A plate gripper has two identical jaws that slide toward each other. Zero is the gripper's centre at the guide rods' height, jaws open; x points out to the finger.

- Rods: 5 mm, at y ±29.5, in polymer bushes of 7 mm outside diameter, one 10 mm long, one 4 mm with an 11 mm flange.
- Stroke 5.5 mm inward, ending jaw on jaw.
- A motor 28 mm square stands in the centre; its mount reaches x ±14.7 and y ±22.5.
- Rack, 6 mm high, under z -9, y 4.5 to 12.5; M3 screws at x 24.5 and 32.5, y 9.
- Finger on a face at x 48; M3 screws at y ±11.5, z -13 and -0.5.
- Spring pins, 2.5 mm, in the underside at x 24, y ±19.
- Flag on top at z 8: M2.5 screws at x 24.5 and 31.5, y -9.2.
- The housing's wall, x 40 to 45, has an opening 41 mm wide, which is open below and ends at z 14 above.
- Grip: up to 6 N, 46 mm below the rods.
- 800 a year.

The jaw is a U round the motor, milled from a block of 6061 in three set-ups, because bores, rack seat and finger face must agree.

The grip acts 46 mm below the rods and tries to tip the jaw, so guide length matters most. The arms start at x 5.5, where they meet the other jaw after the full stroke, and run to x 25.5. That gives 20 mm, with one bush at each end. The rack pulls 12 mm below the rods, so at a friction of 0.2 only 6 x 1.24/1.92 = 3.9 N reaches the finger. The polymer bushes must stay clean.

The crossbar's inner face is at x 20.5, or 15 when shut, 1 mm from the motor and 0.3 mm from its mount. A nose 36 mm wide passes the wall's opening and carries the finger. It is deeper than the body, so that all four screws have metal around them.

A 2 mm rib under the bar backs the rack against the pinion's push.

CAD program (CadQuery, mm):

```python
"""Jaw, drawn open. The rods' height, which is the brief's zero, lies at z = 228 here; x and y are the brief's."""

import cadquery as cq

BUSH_D = 7
GRIP_END = 40
GUIDE_Y, GUIDE_Z, JAW_STROKE, JAW_Z, JAW_TOP, JAW_EAR, JAW_BAR, JAW_W, JAW_IN = 29.5, 228, 5.5, 219, 236, 25.5, 20.5, 35, 23.5
NOSE_X, NOSE_W, NOSE_Z, NOSE_TOP = 48, 18, 209.5, 241
FINGER_T = 1
RACK_X = (-6, 37)
RACK_Z = 213
RACK_Y = 12.5
RIB_END = 32
RIB_W = 3
RIB_H = 2
ANCHOR = (24, 19)
ANCHOR_D = 2.5
ANCHOR_IN = 6
BOTH = (-1, 1)

# corners (x, y, radius)
half = [(JAW_BAR, JAW_IN, 3.2), (JAW_STROKE, JAW_IN, 1), (JAW_STROKE, JAW_W, 1), (JAW_EAR, JAW_W, 1), (JAW_EAR, JAW_IN - 2.3, 2.6),
        (JAW_EAR + 7, JAW_IN - 2.3, 2.6), (JAW_EAR + 10, JAW_IN, 1), (GRIP_END, JAW_IN, 0.5), (GRIP_END, NOSE_W, 2.6), (NOSE_X, NOSE_W, 0)]
outline = half + [(x, -y, radius) for x, y, radius in half[::-1]]

jaw = (
    cq.Workplane("XY", origin=(0, 0, NOSE_Z))
    .polyline([(x, y) for x, y, radius in outline])
    .close()
    .extrude(NOSE_TOP - NOSE_Z)
)
for x, y, radius in outline:
    if radius:
        corner = cq.selectors.NearestToPointSelector((x, y, (NOSE_Z + NOSE_TOP) / 2))
        jaw = jaw.edges("|Z").edges(corner).fillet(radius)

# room above and below the bar
above = cq.Workplane("XY", origin=(0, 0, JAW_TOP)).box(
    NOSE_X - 5, 2 * JAW_W, NOSE_TOP - JAW_TOP, centered=(False, True, False)
)
below = cq.Workplane("XY", origin=(0, 0, NOSE_Z)).box(
    RACK_X[1] + 1, 2 * JAW_W, JAW_Z - NOSE_Z, centered=(False, True, False)
)
jaw = jaw.cut(above).cut(below)
for s in BOTH:
    beside = cq.Workplane("XY", origin=(0, s * (NOSE_W + JAW_W) / 2, NOSE_Z)).box(
        GRIP_END + 2, JAW_W - NOSE_W, JAW_Z - NOSE_Z, centered=(False, True, False)
    )
    jaw = jaw.cut(beside)

# guide bushes, with a lead-in
jaw = (
    jaw.copyWorkplane(cq.Workplane("ZY", origin=(JAW_STROKE, 0, GUIDE_Z)))
    .pushPoints([(0, s * GUIDE_Y) for s in BOTH])
    .cskHole(BUSH_D, BUSH_D + 2 * 0.3, 90, depth=JAW_EAR - JAW_STROKE)
)

anchors = (
    cq.Workplane("XY", origin=(0, 0, JAW_Z))
    .pushPoints([(ANCHOR[0], s * ANCHOR[1]) for s in BOTH])
    .circle(ANCHOR_D / 2)
    .extrude(ANCHOR_IN + 1)
)
jaw = jaw.cut(anchors)

# the rack's back lies against this rib
rib = cq.Workplane("XY", origin=(JAW_BAR, RACK_Y, JAW_Z - RIB_H)).box(
    RIB_END - JAW_BAR, RIB_W, RIB_H, centered=False
)
jaw = jaw.union(rib)

# tapped holes: screw length less grip, and 2.5 to spare
finger_screws = (
    cq.Workplane("YZ", origin=(NOSE_X, 0, 221.3))
    .rarray(23, 12.5, 2, 2)
    .circle(3 / 2)
    .extrude(-(6 - FINGER_T + 2.5))
)
rack_screws = (
    cq.Workplane("XY", origin=(0, 0, JAW_Z))
    .pushPoints([(x, 9) for x in (24.5, 32.5)])
    .circle(3 / 2)
    .extrude(12 - (JAW_Z - RACK_Z) + 2.5)
)
flag_screws = (
    cq.Workplane("XY", origin=(0, 0, JAW_TOP))
    .pushPoints([(28 + s * 3.5, -9.2) for s in BOTH])
    .circle(2.5 / 2)
    .extrude(-(6 - 1 + 2.5))
)
jaw = jaw.cut(finger_screws).cut(rack_screws).cut(flag_screws)

result = jaw
```
